Please design the ball that passes the mouse rod's movement to the table of a wire bonder. The rod is ground steel, 5.99 mm in diameter, and swings about a point 11 mm below the ball's centre when upright. It tilts up to 32.5° any way. Another ball holds the rod at that point, and its flat top lies 5.4 mm above the point. The table stays at its height, so the ball has to slide along the rod as it tilts.

The ball turns in a stainless steel socket for a 13 mm sphere, made in two halves that are bonded into the table's body round the ball. Measured from the centre, the socket bears on a band that reaches 2.1 mm up and down, and that band should stay fully covered at every tilt.

Whatever play there is at the rod or in the socket moves the work by as much, and the operator aims at pads under a microscope. The side force is about 2 N. The joint is greased, in a clean room at 20 °C. One goes into each machine, 300 a year.

At full tilt the ball climbs 11/cos 32.5° - 11 = 2.0 mm along the rod, so it needs a sliding bore as well as a sphere. Phosphor bronze runs well on both the ground steel rod and the stainless socket. The ball is turned, then lapped together with the two halves of its socket so that the surfaces match. The play is taken out when the greased halves are closed on the ball under a weight while they bond.

The bore is 6 mm on a 5.99 mm rod, which leaves 0.01 mm. It is 10.8 mm long, and that length keeps the ball square on the rod.

The same 10.8 mm follows from the tilt. The socket's band ends 19° from the equator. With 32.5° of tilt the sphere must reach 51.5°, or 6.5 x sin 51.5° = 5.1 mm from the centre, so 10.2 mm is the least width. The 5.4 mm chosen allows 37°. Going much wider would thin the ends, where only 0.6 mm is left round the bore. It would also strike the ball at the rod's pivot: with the rod upright, 11 - 5.4 - 5.4 = 0.2 mm is left between the two, so this ball has to stay under 11.2 mm wide.

The part in CadQuery (millimetres):

```python
"""Swivel ball."""

import cadquery as cq

SWIVEL_BALL = 13
SWIVEL_BALL_W = 10.8
MOUSE_ROD_D = 6

ball = (
    cq.Workplane("XY")
    .sphere(SWIVEL_BALL / 2)
    .intersect(cq.Workplane("XY").box(2 * SWIVEL_BALL, 2 * SWIVEL_BALL, SWIVEL_BALL_W))
    .cut(cq.Workplane("XY").circle(MOUSE_ROD_D / 2).extrude(SWIVEL_BALL, both=True))
)

result = ball
```
